Small electronic units on a quadcopter must be held to flat plates and cushioned a little. One pad should suit them all; fourteen are used a year.

The places, seven in each craft:
- four speed controllers, 12 g each, with a flat underside of 14 x 38 mm;
- an in-line socket, 12.4 x 14 mm;
- a radio receiver, 26 x 40 mm and 14 g, which hangs under a plate by the pad alone; allow 10 g of shock, or 1.4 N;
- a gyro module, 21 x 16 mm, lying level 1 mm above its board. A row of pins goes down into the board 1.27 mm from one long edge, and the pad must stay clear of it.

The gyro module is the tightest place. A pad 12 mm wide, set flush with the module's far edge, stops 2.7 mm short of the pin centres, and 20 mm of length stays within its 21 mm. The same 12 mm fits the flat of a controller and the width of the socket, where the pad shows 3 mm at each end and does no harm.

The module's height sets the thickness at 1 mm. Double-sided foam sticks to both faces without holes and takes up small unevenness. Under the receiver, 1.4 N on 239 mm² is about 6 kPa of pull.

The pads are cut from sheet, with 1 mm corner radii so that no sharp corner starts to peel.

CAD program (FreeCAD, mm):

```python
"""Foam tape."""

import FreeCAD as App
import Part
from FreeCAD import Vector

EDGE_R = 1  # corner radius of the pad
TAPE_L, TAPE_W, TAPE_T = 20, 12, 1


def tape_blank():
    return Part.makeBox(TAPE_W, TAPE_L, TAPE_T, Vector(-TAPE_W / 2, -TAPE_L / 2, 0))


tape = tape_blank()
corners = [
    e for e in tape.Edges
    if e.BoundBox.ZLength > TAPE_T / 2
]
tape = tape.makeFillet(EDGE_R, corners)

result = tape
Part.show(result)
```
